An electronics box inside a milling machine's base must stay free of oil mist and chips. This part seals the joint between the box and its flat lid.

- The box's rim measures 144 x 70 mm outside and 124 x 62 mm inside, with 2 mm corner radii.
- Four posts outside the rim's corners stop the lid 2 mm above the rim.
- Rubber cable seals lie flush in both end walls, and the joint must press on them too.
- The box is printed, so its rim is slightly rough.
- The lid comes off for service, and the seal should stay on the box.
- Only four M3 screws pull the lid down, so the seal must yield easily.
- 200 a year.

With the gap fixed at 2 mm, the free choice is how thick and how soft the seal is. I take closed-cell nitrile foam 3 mm thick, so the posts set a squeeze of 1 mm, a third of its thickness. That fills a printed surface's roughness, and the screws can't crush it further. A solid rubber sheet would need far more force than four small screws should give. Nitrile stands the oil mist; EPDM, the common foam, would swell in it.

The frame follows the rim: 144 x 70 mm outside and 124 x 62 mm inside. Its long sides are 4 mm wide. The ends are 10 mm wide and lie right across the cable seals, pressing them down. Made as one piece it has no joints to leak.

Knife cutting from sheet gives the shape in one step. A laser won't do: nitrile foam is usually blended with PVC, which gives off hydrogen chloride when it burns. The foam is self-adhesive, so it stays on the rim when the lid comes off.

The model, in build123d:

```python
"""Lid gasket."""

from build123d import *

BOX_W = 144
BOX_H = 70
BOX_ROOM = (124, 62)
GASKET_T = 3


def both(half, middle=0):
    return (middle - half, middle + half)


def outline(corners):
    """A face through corners (x, y) or (x, y, radius)."""
    with BuildSketch() as flat:
        with BuildLine():
            Polyline(*[c[:2] for c in corners], close=True)
        make_face()
        for x, y, radius in (c for c in corners if len(c) > 2):
            fillet(flat.vertices().sort_by_distance((x, y, 0))[0], radius)
    face = flat.sketch.face()
    return face if face.normal_at().Z > 0 else -face


def rectangle(x0, x1, y0, y1, *radius):
    return [(x0, y0, *radius), (x1, y0, *radius), (x1, y1, *radius), (x0, y1, *radius)]


BOX_OUTLINE, BOX_INSIDE = rectangle(*both(BOX_W / 2), *both(BOX_H / 2), 2), rectangle(*both(BOX_ROOM[0] / 2), *both(BOX_ROOM[1] / 2), 2)

with BuildPart() as gasket:
    with BuildSketch():
        add(outline(BOX_OUTLINE))
        add(outline(BOX_INSIDE), mode=Mode.SUBTRACT)
    extrude(amount=GASKET_T)

result = gasket.part
```
